Between a slotted bracket and the inner ring of a 6202 bearing, a spacer has to hold the ring in place and pass on a clamp force of 20 kN and a belt load of 600 N. Taking the bearing's rear face as datum, the bracket lies 9 mm behind it, with a slot 10.5 mm wide. The ring is 15 mm in bore, 21.4 mm outside and 11 mm wide, with 0.6 mm corners, and another part's spigot fills the last 3 mm of its bore. The spacer slides by hand over a 10 mm axle. When the unit is boxed without its bracket, the axle's square neck, 13.5 mm across the corners, stands 4.2 mm into the spacer's rear. Only the inner ring may be touched. The place is wet and salty, and 50,000 are needed a year.

The bracket supports this sleeve almost in line with the ring, so the clamp force squeezes it and hardly bends it. Unhardened C10C is enough: cold formed, pierced, turned on seat and shoulder, then plated with 8 µm of zinc.

The body is 21 mm across, just inside the ring's 21.4 mm, so it stays off the seal. The journal is 14.955 js7 before plating and has 0.012 to 0.038 mm of play afterwards, for assembly by hand. It is 7 mm long; with the opposite 3 mm, 1 mm stays free and the nut clamps the ring. A 0.5 mm radius at the shoulder clears the ring's corner.

The rear pocket, 14.5 mm across and 4.5 mm deep, takes the neck. Its 3.25 mm wall carries 20,000 / 181 = 110 MPa. Where the slot cuts the rear face, the pressure doubles to about 220 MPa.

The model, in CadQuery:

```python
"""Sleeve."""

import cadquery as cq

BEARING_BORE = 15
BUSH_D, BUSH_EDGE_R = 21, 0.4
BUSH_BORE = 10.5  # ISO 273 fine clearance for M10
JOURNAL_D = BEARING_BORE - 0.045  # with 8 um of zinc, 0.012 to 0.038 of play in the inner ring
SLEEVE_L, JOURNAL_L = 9, 7  # stops 1 short of the opposite spigot, so that the nut clamps the inner ring
SHOULDER_R = 0.5  # clears the bearing's corner
POCKET_D, POCKET_DEPTH = 14.5, 4.5  # takes the axle's neck
LEAD_IN = 0.5


def make_bush(length, spigot):
    """A stepped bush; its shoulder lies on z = 0 and its spigot points up."""
    return (
        cq.Workplane("XY")
        .circle(BUSH_D / 2)
        .extrude(-length)
        .union(cq.Workplane("XY").circle(JOURNAL_D / 2).extrude(spigot))
        .faces("|Z")
        .faces(">Z[1]")
        .edges(cq.selectors.RadiusNthSelector(0))
        .fillet(SHOULDER_R)
        .faces(">Z")
        .edges()
        .chamfer(LEAD_IN)
        .faces("<Z")
        .edges()
        .fillet(BUSH_EDGE_R)
        .faces(">Z")
        .workplane(origin=(0, 0, 0))
        .hole(BUSH_BORE)
    )


pocket = cq.Workplane("XY", origin=(0, 0, -SLEEVE_L)).circle(POCKET_D / 2).extrude(POCKET_DEPTH)
sleeve = make_bush(SLEEVE_L, JOURNAL_L).cut(pocket)

result = sleeve
```
